I need the tray that a 385 g battery hangs from, under a drone's hub. One per drone, 3,000 a year.

Origin is the hub's centre, nose toward -x. Four clips hold the tray to its rails from above: an M3 screw at x = -63 and -19, y = ±45, and a locating peg at the same x, y = ±53, all for 3.2 mm holes. The battery, 102 x 42 x 41 mm, hangs centred at x = -57 in two 20 mm straps.

The battery's plug and the drone's, joined, measure 32 x 21 x 10 mm and must lie flat under the tray, centred at (-87, -78) and turned -35°. Two cable ties hold the drone's half, the rear 22 mm; the battery's half must stay free to be pulled out. Rail hangers 3 mm thick cross the tray's level at x = -86, between 48 and 62 mm either side. Landings double the battery's weight.

A flat plate does it all. It is drilled and routed from 2 mm phenolic laminate, which insulates above the plug and needs no mould for 3,000 pieces. The battery at twice its weight is 7.6 N in the middle of a 90 mm span: 171 N mm over 80 mm³ is about 2 MPa.

The outline is widest between the hangers, 116 mm, to reach the clips, and narrows toward the nose to pass inside the hangers. An ear 21 mm wide runs out square to the plugs, and the drone's half lies against it. The battery's half stands out past the ear's edge, free to grip.

Strap slots, 3 mm wide, start right at the battery's sides, so the straps pull straight up. All round holes, for screws, pegs and ties, are 3.2 mm, so one drill serves. Outside corners have a 4 mm radius. Two windows, 26 x 18 mm, lie between the clips and save a few grams.

The part in CadQuery (millimetres):

```python
"""Battery tray."""

import cadquery as cq

RAIL_Y = 55
CLIP_XS = (-63, -19)
CLIP_REACH = 10
CLIP_HOLE = 3.2
CLIP_PEG_X = 2
TRAY_SCREWS, TRAY_PEGS = [[(x, side * (RAIL_Y - inward)) for side in (1, -1) for x in CLIP_XS] for inward in (CLIP_REACH, CLIP_PEG_X)]
TRAY_T, TRAY_EDGE, TRAY_CORNER = 2, [(-4, 30), (-10, 58), (-72, 58), (-86, 30), (-113, 24), (-125, 12)], 4
TRAY_WINDOW_X, TRAY_WINDOW_Y, TRAY_WINDOW = -41, 41, (26, 18)
BATTERY = (102, 42, 41)
STRAP_XS = (-68, -35)
STRAP_W = 20
STRAP_SLOT = 3
PLUG_AT = (-87, -78)
PLUG_TURN = -35
PLUG_W = 21
PLUG_L = 32
PLUG_EAR_X, PLUG_EAR_L = -5, 48  # the tray's ear that the plug lies against
PLUG_TIE_XS = (0, 11)
TIE_T = 1
PLUG_SEAT = cq.Plane.named("XY", (*PLUG_AT, 0)).rotated((0, 0, PLUG_TURN))

ear = (
    cq.Workplane(PLUG_SEAT)
    .moveTo(PLUG_EAR_X, -PLUG_W / 2)
    .rect(PLUG_L / 2 - PLUG_EAR_X, PLUG_EAR_L, centered=False)
    .extrude(TRAY_T)
)
window = cq.Sketch().rect(*TRAY_WINDOW).vertices().fillet(TRAY_CORNER)
plug_ties = [PLUG_SEAT.toWorldCoords((x, (PLUG_W + TIE_T) / 2)).toTuple() for x in PLUG_TIE_XS]

tray = (
    cq.Workplane("XY")
    .polyline(TRAY_EDGE + [(x, -y) for x, y in reversed(TRAY_EDGE)])
    .close()
    .extrude(TRAY_T)
    .union(ear)
    .edges("|Z")
    .fillet(TRAY_CORNER)
    .pushPoints([(x, side * (BATTERY[1] + STRAP_SLOT) / 2) for x in STRAP_XS for side in (-1, 1)])
    .slot2D(STRAP_W + STRAP_SLOT, STRAP_SLOT)
    .cutBlind(TRAY_T)
    .pushPoints([(TRAY_WINDOW_X, -TRAY_WINDOW_Y), (TRAY_WINDOW_X, TRAY_WINDOW_Y)])
    .placeSketch(window)
    .cutBlind(TRAY_T)
    .pushPoints(TRAY_SCREWS + TRAY_PEGS + plug_ties)
    .circle(CLIP_HOLE / 2)
    .cutBlind(TRAY_T)
)

result = tray
```
